- Purpose: to give the rear ball bearing of a small servo motor a seat in which its outer ring can slide, cold or hot.
- Bearing: 26 mm outside, 8 mm wide, steel. It stands from 0.5 mm outside the pocket's mouth to 7.5 mm inside.
- Pocket: 28 H6, 8.7 mm deep, in a die-cast aluminium boss, 30.6 mm across at its mouth and 31.4 mm at its root. Its closed end is much stiffer than its mouth.
- A wave washer, 25.6 mm across, lies between bearing and floor and pushes the outer ring forward with 38 N.
- Side load on the bearing: 109 N, and it may reverse.
- The casting warms from 20 to about 80 °C.
- Nothing can be machined once the pocket is filled.
- Needed: 30,000 a year.

Aluminium grows about 11×10⁻⁶ per °C more than the bearing, so a bare 26 mm bore would open by 0.017 mm over 60 °C. A steel liner grows with the bearing. I turn it from C45 tube and grind the fit and the bore in one holding.

The outside is 28.04 mm, 0.04 mm tight. The 1 mm steel wall is stiffer than the 1.3 to 1.7 mm of aluminium round it, so the bore closes by only about 0.015 mm. I therefore grind it to 26.02 mm, and it ends near 26.005 mm, a sliding fit, with no cut after pressing. When the casting warms and lets go a little, the bore opens by about 0.007 mm.

The inner 3.5 mm is reduced to 27.9 mm. This pilot leads the sleeve in straight and keeps the press fit away from the stiff floor, where the bore would close more. A 0.3 mm chamfer at the mouth guides the bearing.

The part in CadQuery (millimetres):

```python
"""Bearing sleeve. Lines the rear bearing's pocket, and goes in pilot first. Origin: its mouth."""

import cadquery as cq

LEAD_IN = 0.3
REAR_BEARING, REAR_BEARING_AT = (10, 26, 8, 15.1), 40  # 6000
SLEEVE_BORE, SLEEVE_D, SLEEVE_PRESS = REAR_BEARING[1] + 0.02, 28, 0.04  # as ground: pressing closes the bore to a sliding fit for the sprung outer ring
SLEEVE_PILOT = (27.9, 3.5)  # leads the sleeve in, and keeps the press fit off the pocket's stiff floor
WAVE_GAP = 1.2
REAR_BOSS_AT = 40.5
WAVE_AT = REAR_BEARING_AT + REAR_BEARING[2]
SLEEVE_L = WAVE_AT + WAVE_GAP - REAR_BOSS_AT


def half_section(points):
    """(radius, z) corners, for a revolve about Z."""
    return cq.Workplane("XZ").polyline(points).close()


fit, pilot, step = (SLEEVE_D + SLEEVE_PRESS) / 2, SLEEVE_PILOT[0] / 2, SLEEVE_L - SLEEVE_PILOT[1]
result = (
    half_section([(0, 0), (fit, 0), (fit, step - LEAD_IN), (pilot, step), (pilot, SLEEVE_L), (0, SLEEVE_L)])
    .revolve(360, (0, 0, 0), (0, 1, 0))
    .faces(">Z").edges().chamfer(LEAD_IN)
    .faces(">Z").workplane(origin=(0, 0, SLEEVE_L)).hole(SLEEVE_BORE)
    .faces("<Z").edges(cq.selectors.RadiusNthSelector(0)).chamfer(LEAD_IN)
)
```
